In an oil-filled sound source for 2 to 16 kHz, this is the moving front piece: a stack of ceramic rings pushes it against the sea through a bonded rubber diaphragm, while an 8.3 kg steel mass behind the stack stays nearly still. From its flat front face, the ceramics begin 52 mm back, 76 mm across with a 30 mm bore, and an M16 bolt on the axis reaches 31.5 mm into this part to hold the stack in compression; the housing's opening round it is 150 mm across. Oil and sea press on all sides with 20 MPa, and 25 are needed a year.

The front should move and the steel tail should not, so the head must be light, stiff and wide. Aluminium 6061-T6 gives 619 cm³ × 2.7 = 1.7 kg, a fifth of the tail's mass.

The face is 146 mm across, which nearly fills the 150 mm opening and leaves 2 mm of oil all round. Behind a 14 mm rim the body tapers to 80 mm at the ceramics. The cone carries the push outward and saves the weight of a full cylinder, and the 80 mm seat supports the whole 76 mm ring.

The M16 thread is 35 mm deep, 3.5 mm more than the bolt reaches. That is about two diameters of engagement, since aluminium threads are weaker than the steel bolt. It stops 17 mm short of the front, so the face stays whole for bonding. Everything is round on one axis, so it is turned from bar.

The part in build123d (millimetres):

```python
"""Head mass."""

from build123d import *

HEAD_D, HEAD_RIM, HEAD_H, HEAD_NECK, HEAD_THREAD = 146, 14, 52, 80, 35


def turned(profile):
    """A half section, as (radius, z), to revolve about z."""
    with BuildSketch(Plane.XZ) as sketch:
        with BuildLine():
            Polyline(*profile, close=True)
        make_face()
    return sketch.sketch


with BuildPart() as part:
    revolve(turned([(0, 0), (HEAD_D / 2, 0), (HEAD_D / 2, HEAD_RIM), (HEAD_NECK / 2, HEAD_H), (0, HEAD_H)]), Axis.Z)
    with Locations((0, 0, HEAD_H)):
        Hole(8, HEAD_THREAD)

result = part.part
```
